Design the arm that carries one motor of a racing quadcopter. One part should serve all four corners, 4,000 a year.

From the frame's centre, in the rear left quarter, the motor axis is at (69.5, 82.5) mm. Its M3 screws come from below on a 16 mm circle; use the three at +x, +y and -y. The shaft's end, with a retaining clip 6.6 mm across, must be reachable from below.

The arm is clamped between two flat plates whose rim crosses it 41 mm from the centre. M3 bolts stand at (15.25, 15.25), (16.5, 28) and (25.2, 25.3). The first also holds the electronics and stays in when an arm is changed. A 20 mm battery strap passes between the plates along y = 0.

The motor lifts with 15 N and turns at up to 27,000 rpm. A fall puts 150 N on the motor.

Because one bolt has to stay, the root ends in a fork 3.1 mm wide, open towards the centre. With the other two bolts out, the arm slides off diagonally. Those two holes are also 3.1 mm, so all three bolts locate it.

The arm is routed from 5 mm 7075-T6 and is about 9.5 mm wide at the plates' rim, 67 mm from the motor. Thrust gives 15 × 67/38.5 = 26 MPa there and the fall 260 MPa. Beside the outer bolt's hole the fall gives about 290 MPa, against some 500 MPa at yield. The metal is equally strong all round the curve.

Both faces are flat and carry the same 0.5 mm chamfer, so turning the arm over makes the other hand. At the tip, two horns carry the outer screws. One screw hole is a slot. The 7.5 mm hole on the motor axis lets the clip through. The root stays 10.2 mm from y = 0, which clears the strap.

The model, in FreeCAD:

```python
"""Arm. The rear left arm, about the frame's centre. Turned over, it serves the other hand."""

import math
import FreeCAD as App
import Part
from FreeCAD import Vector

ARM_T = 5
MOTOR_X, MOTOR_Y = 69.5, 82.5
STACK = 30.5 / 2  # standard 30.5 mm flight stack
POST_X, POST_Y = 16.5, 28
ARM_BOLT = (25.2, 25.3)
M3_HOLE = 3.3
M3_CLOSE = 3.1  # the three bolts at each arm's root also locate it
BOLT_EAR = [(18, 32, 3), (13, 31.4, 3.2)]
FORK, FORK_MOUTH, FORK_R = M3_CLOSE / math.sqrt(2), 11.6, 1.53  # round the stack bolt, so that an arm slides out alone
ARM_FORK = [(FORK_MOUTH, FORK_MOUTH + FORK, 0.8), (STACK, STACK + FORK, FORK_R), (STACK + FORK, STACK, FORK_R), (FORK_MOUTH + FORK, FORK_MOUTH, 0.8)]
ARM_ROOT = [(10.3, 15, 0.8), *ARM_FORK, (15.5, 9.8, 1.2), (19.8, 13, 4), (25.5, 21.4, 15)]
ARM_OUTLINE = [*ARM_ROOT, (50, 35.3, 50), (75.8, 78, 10), (83.5, 79.8, 1.5), (83.5, 85, 1.5), (74.3, 87.3, 9), (72.3, 95.6, 1.5),
               (66.5, 95.6, 1.5), (64, 76.5, 45), (45, 40.8, 50), (21.3, 30, 3), *BOLT_EAR, (13.2, 21, 6)]
ARM_CHAMFER, ARM_SHAFT_HOLE = 0.5, 7.5
MOTOR_PCD, MOTOR_SLOT_PCD = 16, 19  # standard motor circle of 16; one hole is slotted out to 19


def outline(corners):
    """A face of straight edges, with a tangent arc at each corner that has a radius."""
    turns = []
    for before, here, after in zip(corners[-1:] + corners[:-1], corners, corners[1:] + corners[:1]):
        p, radius = Vector(*here[:2], 0), here[2] if len(here) > 2 else 0
        back, on = (Vector(*before[:2], 0) - p).normalize(), (Vector(*after[:2], 0) - p).normalize()
        half = math.acos(back.dot(on)) / 2
        reach = radius / math.tan(half)
        turns.append((p + back * reach, p + (back + on).normalize() * (radius / math.sin(half) - radius), p + on * reach))
    edges = []
    for (start, middle, end), following in zip(turns, turns[1:] + turns[:1]):
        if start != end:
            edges.append(Part.Arc(start, middle, end).toShape())
        edges.append(Part.LineSegment(end, following[0]).toShape())
    return Part.Face(Part.Wire(edges))


def hole(x, y, diameter):
    return Part.makeCylinder(diameter / 2, ARM_T, Vector(x, y, 0))


def slot(x, y_low, y_high, width):
    """A slot along y, between the centres of its round ends."""
    r = width / 2
    edges = [
        Part.LineSegment(Vector(x + r, y_low, 0), Vector(x + r, y_high, 0)).toShape(),
        Part.Arc(Vector(x + r, y_high, 0), Vector(x, y_high + r, 0), Vector(x - r, y_high, 0)).toShape(),
        Part.LineSegment(Vector(x - r, y_high, 0), Vector(x - r, y_low, 0)).toShape(),
        Part.Arc(Vector(x - r, y_low, 0), Vector(x, y_low - r, 0), Vector(x + r, y_low, 0)).toShape(),
    ]
    return Part.Face(Part.Wire(edges)).extrude(Vector(0, 0, ARM_T))


arm = outline(ARM_OUTLINE).extrude(Vector(0, 0, ARM_T))
rims = [e for e in arm.Edges if e.CenterOfMass.z < 0.01 or e.CenterOfMass.z > ARM_T - 0.01]
arm = arm.makeChamfer(ARM_CHAMFER, rims)
arm = arm.cut([
    hole(POST_X, POST_Y, M3_CLOSE),
    hole(*ARM_BOLT, M3_CLOSE),
    hole(MOTOR_X + MOTOR_PCD / 2, MOTOR_Y, M3_HOLE),
    hole(MOTOR_X, MOTOR_Y - MOTOR_PCD / 2, M3_HOLE),
    hole(MOTOR_X, MOTOR_Y, ARM_SHAFT_HOLE),
    slot(MOTOR_X, MOTOR_Y + MOTOR_PCD / 2, MOTOR_Y + MOTOR_SLOT_PCD / 2, M3_HOLE),
])

result = arm
Part.show(result)
```
